- Needed: 150,000 a year.
- The part connects a vacuum's hose to the front of its tank.
- Datum: the port's axis, level, where it crosses a plane 180 mm ahead of the tank's upright axis. Outward is positive.
- Tank: a round wall of 180 mm radius, 3 mm thick, widest 11 mm above the port's axis and narrowing by 0.9° below that line and 0.6° above it, with a 52 mm hole and four 3.9 mm holes on a 48 mm square. Four 3.5 mm screws come through from inside and end at +10.5 mm.
- Hose cuff: slips over a spigot that is 57 mm outside at its mouth and widens by 0.6° a side. It locks on a pin 5 mm across and 4 mm high, on top, 13 mm behind the mouth.
- Air passage: at least a 32 mm bore.
- Loads: 20 N of hose pull in any direction, and 16 kPa of suction.
- Water, dust and knocks.

The cuff fixes the spigot's outside, so the freedom lies in the flange and in how the screws hold. PP is cheap, tough and unharmed by water, and it takes thread-forming screws.

The spigot ends 35 mm out, which leaves the cuff its grip ahead of the flange. Its wall is 2.5 mm at the mouth, for a bore of about 52 mm. The taper that the cuff needs also serves as draft, and a slide in the mould forms the pin.

The flange is a square with bowed sides and a crowned face, hollow behind, with 2 mm walls. Its rear edge is cut to the tank's curve, so it seats all round. Four bosses, about 7 mm across, stand at the corners, each tied to the spigot by a 2 mm rib that passes the hose's pull to the screws. Their blind pilot holes run to 12.5 mm, 2 mm past the screws' tips, so no thread shows outside.

The part in FreeCAD (millimetres):

```python
"""Suction port. The origin is the brief's datum; +Z points outward along the port's axis and +Y to the tank's top."""

import math
import FreeCAD as App
import Part
from FreeCAD import Vector

WALL = 2.5
PILOT_35 = 2.8
TANK_H = 332
TANK_R = 180
SHELF_Z = 283  # the tank's widest line, from its base
TANK_SIDE = [(169.3, 26.5), (170.5, 28), (174.5, 156), (178.5, 162), (180.5, SHELF_Z)]
PORT_Z, PORT_L, PORT_SCREWS = 272, 35, 48
PORT_D, PORT_TAPER, LOCK_PIN = 57, 0.6, 13  # the spigot's mouth, for the hose's locking cuff


def slope(degrees):
    return math.tan(math.radians(degrees))


def peg(d, z0, z1, draft=0.6):
    """Feature: a round boss or hole, d across at z0."""
    length = abs(z1 - z0)
    return Part.makeCone(
        d / 2, d / 2 - length * slope(draft), length, Vector(0, 0, z0), Vector(0, 0, z1 - z0)
    )


def at_screws(tool):
    p = PORT_SCREWS / 2
    return Part.makeCompound([tool.translated(Vector(x, y, 0)) for x in (-p, p) for y in (-p, p)])


def flange_outline(w, z):
    """The flange's bulged square, moved in by w."""
    a = math.atan2(34 - 28, 28)
    side = 34 - 70 / math.cos(a)
    corner = math.sqrt(2) * (28 - 5 / (math.cos(a) + math.sin(a)))
    a = math.degrees(a)
    arcs = []
    for q in (0, 90, 180, 270):
        for radius, reach, start, end in (
            (70 - w, side, q - a, q + a),
            (5 - w, corner, q + a, q + 90 - a),
        ):
            middle = math.radians((start + end) / 2)
            center = Vector(reach * math.cos(middle), reach * math.sin(middle), z)
            arcs.append(Part.makeCircle(radius, center, Vector(0, 0, 1), start, end))
    edges = []
    for arc, following in zip(arcs, arcs[1:] + arcs[:1]):
        line = Part.makeLine(
            arc.valueAt(arc.LastParameter), following.valueAt(following.FirstParameter)
        )
        edges += [arc, line]
    return Part.Wire(edges)


def flange_body(w):
    top = 15 - w * math.hypot(50, 10) / 50
    body = Part.makeLoft(
        [flange_outline(w, -6), flange_outline(w + 24 * slope(1), 18)], True, True
    )
    height = top + 6
    return body.common(Part.makeCone(height * 50 / 10, 0, height, Vector(0, 0, -6)))


# hollow under the flange, with ribs on the diagonals and columns for the screws
rib_top = 1 + 24 * slope(0.6)
rib_profile = Part.makePolygon([
    Vector(-42, -1, -6),
    Vector(-42, 1, -6),
    Vector(-42, rib_top, 18),
    Vector(-42, -rib_top, 18),
    Vector(-42, -1, -6),
])
rib = Part.Face(rib_profile).extrude(Vector(84, 0, 0))
room = (
    flange_body(2)
    .cut(peg(PORT_D - 0.2, -6, 18, -0.6))
    .cut(rib.rotated(Vector(0, 0, 0), Vector(0, 0, 1), 45))
    .cut(rib.rotated(Vector(0, 0, 0), Vector(0, 0, 1), 135))
    .cut(at_screws(peg(6.9, -6, 18, -0.6)))
)

lock_pin = (
    peg(5.2, PORT_D / 2 - 1, PORT_D / 2 + 4, 3)
    .rotated(Vector(0, 0, 0), Vector(1, 0, 0), -90)
    .translated(Vector(0, 0, PORT_L - LOCK_PIN))
)

# the tank, seen from the port
tank_points = [(165.2, -20), *TANK_SIDE, (TANK_R, TANK_H)]
tank_parts = [
    Part.makeCone(r0, r1, z1 - z0, Vector(0, z0 - PORT_Z, -TANK_R), Vector(0, 1, 0))
    for (r0, z0), (r1, z1) in zip(tank_points, tank_points[1:])
]
tank_cone = tank_parts[0].multiFuse(tank_parts[1:])

port = (
    flange_body(0)
    .fuse(peg(PORT_D, PORT_L, -6, -PORT_TAPER))
    .cut(room)
    .fuse(at_screws(peg(7.2, 6, 15, 1)))
    .cut(at_screws(peg(PILOT_35 + 0.1, -6, 12.5)))
    .fuse(lock_pin)
    .cut(peg(PORT_D + 0.8 - 2 * WALL, -6, PORT_L))
    .cut(tank_cone)
    .removeSplitter()
)

result = port
Part.show(result)
```
